A toothed belt, 9 mm wide, must not wander off the end of its pulley. The pulley is part of a hollow shaft and has a fixed rim at its far end only, because the belt is slid on from this end. Design what closes this end.

Take the end face of the teeth as zero. The pulley measures 75.3 mm over its teeth, and the belt's back runs at 78.7. Beyond the teeth the shaft is a 65.02 mm journal. A ball bearing 65 x 85 x 10 is pressed onto it with its near face at 5 mm; its inner ring is 71.4 across, and only that may be touched. A fixed cover with an 85 mm bore begins at 4 mm.

The shaft turns at up to 3,750 rpm in a dry case. The belt pushes sideways only lightly. 400 a year.

The gap between teeth and bearing is 5 mm, so one turned ring can be both the rim and the spacer. Shut in between them, it needs no screws.

The rim is 1.5 mm thick and 82 across. It stands 1.7 mm above the belt's back and ends 2.5 mm short of the cover. The remaining 3.5 mm is a collar of 70 mm diameter, which meets the bearing's inner ring, 71.4 across, and stays off the rest.

The bore is 65.06, so the ring slides over the journal by hand after the belt is on. The side load is small, so aluminium tube is enough; it adds little inertia to a fast shaft. It is turned, parted off and faced, with its edges broken by 0.3 mm.

The part in FreeCAD (millimetres):

```python
"""J4 belt flange. The end face of the teeth, the brief's zero, is at z = 4 here; the bearing lies toward +z."""

import FreeCAD as App
import Part
from FreeCAD import Vector

SLIP = 0.04
TIGHT = 0.02  # m5: what a journal has over its bearing's bore; the outer rings slide into H7

PULLEY_WIDE = 11.5
CASE_REAR = 8
J4_BEARING, J4_BEARING_AT = (65, 85, 10), CASE_REAR + 1  # 6813; its outer ring slides in the cover
J4_FLANGE_D = 82
J4_BELT_FROM, J4_FLANGE_T = -7.5, 1.5
J4_BELT_TO = J4_BELT_FROM + PULLEY_WIDE
J4_JOURNAL = J4_BEARING[0] + TIGHT

bore_r = (J4_JOURNAL + SLIP) / 2
rim_r = J4_FLANGE_D / 2
hub_r = 70 / 2
rim_top = J4_BELT_TO + J4_FLANGE_T
c = 0.3  # edge chamfer

# The profile (radius, level), with its outer corners chamfered
J4_BELT_FLANGE = [
    (rim_r - c, J4_BELT_TO),
    (rim_r, J4_BELT_TO + c),
    (rim_r, rim_top - c),
    (rim_r - c, rim_top),
    (hub_r, rim_top),
    (hub_r, J4_BEARING_AT - c),
    (hub_r - c, J4_BEARING_AT),
    (bore_r + c, J4_BEARING_AT),
    (bore_r, J4_BEARING_AT - c),
    (bore_r, J4_BELT_TO + c),
    (bore_r + c, J4_BELT_TO),
]

points = [Vector(r, 0, z) for r, z in J4_BELT_FLANGE]
profile = Part.Face(Part.makePolygon(points + points[:1]))
flange = profile.revolve(Vector(0, 0, 0), Vector(0, 0, 1), 360)

result = flange
Part.show(result)
```
